- Holds a drone's battery pack in its well; thumb and finger pinch it to release.
- Datum: pack mid-plane (x, outward), latch mid-plane (y, rearward), pack floor (z).
- Pack wall: x 40.8 to 42, with a slot 3.2 mm wide from z 14 to 29.4.
- Inner rib: x 14.7 to 15.9, with a 3.9 mm square slot round z 25. A spring, bore 5.4 mm, stands on it from x 16 and is 21 long when fitted; 2.9 N, rising to 4.8.
- Both slots are open above, so that the latch drops in; the pack's lid then closes them.
- Aircraft wall: face at x 47.4. Its catch pocket reaches x 50.6, from z 31 up and y -9.1 to 2.
- The belly above the finger grip rises from z 22.4 at y -11.5 to 31.2 at y 10.5.
- A 2 x 3 mm magnet at x 38.9, y -2.6, top at z 29.2, shows the latch's position.
- Inward travel is 3.2 mm, limited by ribs at x 44.3.
- Pull: 47 N rearward. 3,000 a year.

The latch must slide easily without lubrication, though finger and barb act well off its line of travel. Acetal slides well and moulds all its features in one piece.

Guidance is spread wide. A web 3 mm thick and 15 high runs in the wall's slot and takes the barb's twist. A 3.6 mm square peg reaches through the spring into the inner rib and stops tilting. A flange at x 37 takes the spring, bears on the wall's inside and holds the pressed-in magnet.

The barb bites 2.4 mm into the pocket, so 3.2 mm of travel frees it with 0.8 to spare. Its ramp of about 15° cams it inward as the pack goes in. The pull of 47 N presses on 2.4 x 4 mm, or 5 MPa. The finger that carries the barb is 1.6 mm thick but 11.5 long in the pull's direction, and bends with about 13 MPa.

The grip is 22 mm long, follows the rising belly and has four ribs.

CAD program (CadQuery, mm):

```python
"""Latch left. x and z are the brief's; y = 0 lies 130 mm ahead of the latch's mid-plane."""

import cadquery as cq

PACK_HALF = 42
PACK_WALL = 1.2
LATCH_Y = 130
STEM_W = 3
STEM_Z = (14.2, 29.2)
PAD_X = (47.5, 50.5)
PAD_WAIST = 21
BARB_X, BARB_Y, BARB_Z = 49.8, (120.5, 132), (31.5, 35.5)  # it bites 2.4
SPRING_RIB_X, FLANGE_X, FLANGE_HALF, PEG_W, PEG_Z = 16, 37, 4.6, 3.6, 25
MAGNET, MAGNET_AT, MAGNET_TIGHT = (2, 3), (38.9, 127.4), 0.04  # it tells the battery board that its latch has sprung out; the fit holds it until the lid is on
DRAFT = 0.6

PACK_INSIDE = PACK_HALF - PACK_WALL
FINGER_X, PAD_Y, GRIP_RIBS = (45.4, 47), (118.5, 140.5), (123, 127.5, 133.5, 137)
PEG_TIP = SPRING_RIB_X - 2.4


def block(x0, x1, y0, y1, z0, z1):
    """A rectangle at z0, drawn to z1 and narrowing by the draft angle on its way."""
    return (
        cq.Workplane("XY", origin=((x0 + x1) / 2, (y0 + y1) / 2, z0))
        .rect(x1 - x0, y1 - y0)
        .extrude(z1 - z0, taper=DRAFT)
    )


def from_waist(x0, x1, y0, y1, z0, z1):
    """A plan outline that is widest at the latch's parting."""
    return block(x0, x1, y0, y1, PAD_WAIST, z0).union(block(x0, x1, y0, y1, PAD_WAIST, z1))


def latch_core():
    return block(FINGER_X[1] - 0.2, PAD_X[1] - 1.8, BARB_Y[0] + 5, LATCH_Y - STEM_W / 2, 3, PAD_WAIST + 1.5)


def make_latch_left():
    """A tall web in the case's wall takes the barb's twist, and a long peg its tilt, so that the ramp cams it in at any friction up to 0.4."""
    (x0, x1), (y0, y1), (front, back), half = PAD_X, PAD_Y, BARB_Y, STEM_W / 2
    pad = (
        cq.Workplane("YZ")
        .workplane(offset=x0 - 1)
        .polyline([
            (y0, 6), (y0 + 2, 4.5), (y1 - 9, 6), (y1, 12), (y1 + 0.1, PAD_WAIST),
            (y1, 28), (y1 - 3, 28), (y0 + 2, 22), (y0 - 0.2, PAD_WAIST),
        ])
        .close()
        .extrude(x1 - x0 + 2)
    )
    latch = pad.intersect(from_waist(x0, x1, y0 - 3, y1 + 3, 0, 30))
    for y in GRIP_RIBS:
        latch = latch.union(pad.intersect(from_waist(x1 - 1, x1 + 0.6, y - 0.9, y + 0.9, 0, 30)))

    stem = from_waist(FLANGE_X + 1, FINGER_X[1] - 0.4, LATCH_Y - half, LATCH_Y + half, *STEM_Z)
    web = block(x0 - 2, x0 + 1, LATCH_Y - half, LATCH_Y + half, PAD_WAIST, STEM_Z[0])
    # the spring presses this flange against the wall
    flange = block(FLANGE_X, PACK_INSIDE, LATCH_Y - FLANGE_HALF, LATCH_Y + FLANGE_HALF, PAD_WAIST, STEM_Z[1])
    peg = cq.Workplane("XY", origin=(PEG_TIP, LATCH_Y, PEG_Z)).box(
        FLANGE_X + 1 - PEG_TIP, PEG_W, PEG_W, centered=(False, True, True)
    )
    finger = block(*FINGER_X, front, back, PAD_WAIST, BARB_Z[1])
    finger_root = pad.intersect(
        cq.Workplane("XY", origin=(x0 - 1, front + 0.3, PAD_WAIST)).box(
            2, back - front - 0.5, 30 - PAD_WAIST, centered=False
        )
    )
    latch = latch.union(stem).union(web).union(flange).union(peg).union(finger).union(finger_root)

    magnet_hole = (
        cq.Workplane("XY", origin=(*MAGNET_AT, STEM_Z[1]))
        .circle((MAGNET[0] - MAGNET_TIGHT) / 2)
        .extrude(-MAGNET[1])
    )
    latch = latch.cut(latch_core()).cut(magnet_hole)

    root = FINGER_X[0] + 1
    # a ramp of 15 degrees
    barb = (
        cq.Workplane("XY", origin=(0, 0, BARB_Z[0]))
        .polyline([
            (root, front + 0.3), (FINGER_X[1] - 0.1, front + 0.3),
            (BARB_X, back - 0.7), (BARB_X, back - 0.2), (root, back - 0.2),
        ])
        .close()
        .extrude(BARB_Z[1] - BARB_Z[0], taper=DRAFT)
    )
    return latch.union(barb)


result = make_latch_left()
```
